- Joins an air piston to the wedge that it drives, in a gripper; 600 a year.
- Datum: the rod's seat in the wedge, heights upward.
- Wedge: a 14 H7 socket, 4 mm deep, with an 8.4 mm hole on the axis below it.
- Piston: a 14 H7 socket, 1.5 mm deep, whose floor is at 34.5 mm, with a 6.4 mm hole above it. Air must not leak through this hole.
- Between them the rod slides 19.2 mm in a 14 mm bronze bush with a 14 x 2 mm O-ring. It is put in from above, wedge end first, through that ring.
- It pushes with 1,570 N, pulls with 1,450 N, and may be pressed sideways with 1,940 N.
- Greased, at 5 to 60 °C.

A plain round bar does everything here: any flat or step would cut the O-ring. It is 42CrMo4, turned, then ground and hard chromed to 13.95, which leaves room for the bush to close a little in its seat.

The lower end tapers at 20 degrees over 2 mm to about 12.5, so it opens the ring instead of shaving it. Above the taper, 2 mm of the rod's full diameter still sit in the wedge's socket.

Both neighbours have holes on the axis, so each is drawn on by a screw: M8, threaded 14 deep, for the wedge, and M6, 11 deep, for the piston. The two drillings stop nearly 4 mm apart. That solid piece keeps cylinder air from passing down through the rod. Round the M6 thread a seat, 10.2 across and 1.2 deep, takes a 7 x 1.5 ring, squeezed by a fifth against the piston's socket, and this closes the leak past the screw.

The model, in build123d:

```python
"""Rod. z = 0 is the end in the wedge. It is round from end to end, so that no edge meets its ring."""

import math
from build123d import *

M6 = (6, 1, 5.1)
M8 = (8, 1.25, 6.8)
POINT = 140  # angle of the drills' points
BREAK = 0.3  # broken edges and mouths of holes
SEAL_LEAD = math.tan(math.radians(20))  # slope of the lead-ins that an O-ring passes, to ISO 3601-2
JAW_STROKE = 12
RAMP = 32  # from the piston's axis
SIN, COS, TAN = (f(math.radians(RAMP)) for f in (math.sin, math.cos, math.tan))
PISTON_STROKE = JAW_STROKE / TAN
FLOOR_Z = 43
FLOOR_GAP = 0.5  # under the piston, jaws open
PISTON_GROOVE_W = 3.15
BAND_GROOVE_W = 2.65
LAND = 0.9  # under and over the band
TOP_LAND = 1
RING_GROOVE_Z = 2 * LAND + BAND_GROOVE_W
PISTON_T = RING_GROOVE_Z + PISTON_GROOVE_W + TOP_LAND
HUB_T = 2.7  # between the screw's head and the rod
ROD_BORE = 14  # H7, in bush, piston and wedge
ROD_D = ROD_BORE - 0.05  # pressing closes the bush by half of this
ROD_LEAD = 2  # on the end that passes the rod's ring
ROD_THREAD = 11  # for the piston's screw
ROD_DRILLED = 12.5
ROD_SCREW_THREAD = 14
ROD_SCREW_DRILLED = 16
HUB_SEAT_D = 10.2  # in the rod's end
CORD = 1.5
RING_SEAT = 0.8 * CORD
PISTON_Z = FLOOR_Z + FLOOR_GAP + PISTON_STROKE  # its underside, jaws closed
JAW_Z = 22.5
GUIDE = 32  # a rounded square
WEDGE_H = 12
WEDGE_GAP = 0.4  # under the guide's roof, jaws closed; the wedge never leaves the guide
WEDGE_Z = JAW_Z + GUIDE / 2 - WEDGE_GAP - WEDGE_H  # its tip, jaws closed
WEDGE_SOCKET = 4  # for the rod, whose lead-in clears its root
ROD_Z = WEDGE_Z + WEDGE_H - WEDGE_SOCKET  # its lower end, jaws closed
ROD_L = PISTON_Z + PISTON_T - HUB_T - ROD_Z
FAR = Plane((0, 0, 0), x_dir=(1, 0, 0), z_dir=(0, 0, -1))


def point_length(d):
    return d / 2 / math.tan(math.radians(POINT / 2))


def turned(outline):
    """A solid of revolution about z from (radius, z) corners."""
    with BuildPart() as solid:
        with BuildSketch(Plane.XZ):
            Polygon(*outline, align=None)
        revolve(axis=Axis.Z)
    return solid.part


def drill(face, places, *steps, mouth=BREAK, point=True):
    """Cuts a stepped hole, each step a (diameter, depth), into the piece at each place on a face."""
    r = steps[0][0] / 2
    outline, top = [(0, 0)] + [(r + mouth, 0)] * bool(mouth), mouth
    for d, depth in steps:
        outline += [(d / 2, -top), (d / 2, -depth)]
        top = depth
    outline.append((0, -top - point * point_length(steps[-1][0])))
    with Locations(face), Locations(*places):
        add(turned(outline), mode=Mode.SUBTRACT)


def tap(face, places, thread, depth, drilled):
    drill(face, places, (thread[0], depth), (thread[2], drilled))


r, top = ROD_D / 2, Plane.XY.offset(ROD_L)
with BuildPart() as rod:
    add(turned([(0, 0), (r - ROD_LEAD * SEAL_LEAD, 0), (r, ROD_LEAD), (r, ROD_L), (0, ROD_L)]))
    chamfer(rod.edges().group_by(Axis.Z)[-1], BREAK)
    tap(FAR, [(0, 0)], M8, ROD_SCREW_THREAD, ROD_SCREW_DRILLED)
    drill(top, [(0, 0)], (HUB_SEAT_D, RING_SEAT), (M6[0], ROD_THREAD), (M6[2], ROD_DRILLED), mouth=0)

result = rod.part
```
